While parts are placed on a flexible strip, a bar along each side presses its bare edge onto a platform; we need 240 bars a year. From the platform's middle and the strip's level (z = 0), the strip's edge lies at y = 120 to 130 mm, as strips are 240 to 260 mm wide, with the outer 12 mm free of wet paste, and the platform ends at y = 130. Two uprights at x = ±200, each 20 mm wide and reaching from y = 131 to 141, carry the bar, lift it 3 mm and pull it down with up to 124 N each; a side rail stands at y = 142 and 1 mm above the strip's level, other parts leave x = -387 to 476 free, and a camera passes at z = 20.

The bar needs a flat underside, little height and a surface that can rub on circuit strip. I laser cut it from 4 mm stainless sheet. It needs no paint that could wear off onto the strip, and is nearly three times as stiff as aluminium of the same thickness.

It reaches from y = 116 to 141. On strips up to 252 mm wide that covers 4 to 10 mm of the edge and stays at least 2 mm from the paste. On wider ones it would come too near, and at 260 mm it would lie 2 mm on the paste. So there is a second one for strips over 252 mm, 21 mm wide from y = 120 to 141 and otherwise the same: it covers 6 to 10 mm and keeps the 2 mm. Each of the 240 places gets both, so 480 bars are cut a year. Outside, either clears the rail by 1 mm as it comes down beside it.

At 676 mm long either bar runs 138 mm past each upright. If it presses evenly, with 248/676 = 0.37 N/mm, the stress at the screw holes of the narrower one is 0.37 x 138²/2/(16.5 x 4²/6) = 80 MPa, well below yield.

One M4 button screw holds it on each upright, so two screws change one bar for the other. Lifted, the bar and its 2.2 mm heads reach 9.2 mm above the strip, well under the camera. The corners are rounded to 4 mm.

The part in CadQuery (millimetres), set to the first bar; with `STRIP_W = 260` it draws the second:

```python
"""Clamp bar, for the width of strip that is set."""

import cadquery as cq

CLEARANCE = {3: 3.4, 4: 4.5, 5: 5.5, 6: 6.6, 8: 9, 10: 11, 16: 17.5}


def about(half, middle=0):
    return (middle - half, middle + half)


def mid(span):
    return (span[0] + span[1]) / 2


LINE = 900  # height of the strip above the floor; the brief's z = 0
PLENUM_X = 338
JAW_LIFT = 3
JAW_T = 4
STRIP_W = 250  # 260 draws the second bar
JAW_Y = (116 if STRIP_W <= 252 else 120, 141)  # the paste of wider strips reaches further out
YOKE_Y = (131, 141)
CLAMPS_X = about(200)

result = (
    cq.Workplane("XY", origin=(0, mid(JAW_Y), LINE + JAW_LIFT))
    .box(2 * PLENUM_X, JAW_Y[1] - JAW_Y[0], JAW_T, centered=(True, True, False))
    .edges("|Z")
    .fillet(4)
    .faces(">Z")
    .workplane(origin=(0, 0, 0))
    .pushPoints([(x, mid(YOKE_Y)) for x in CLAMPS_X])
    .hole(CLEARANCE[4])
)
```
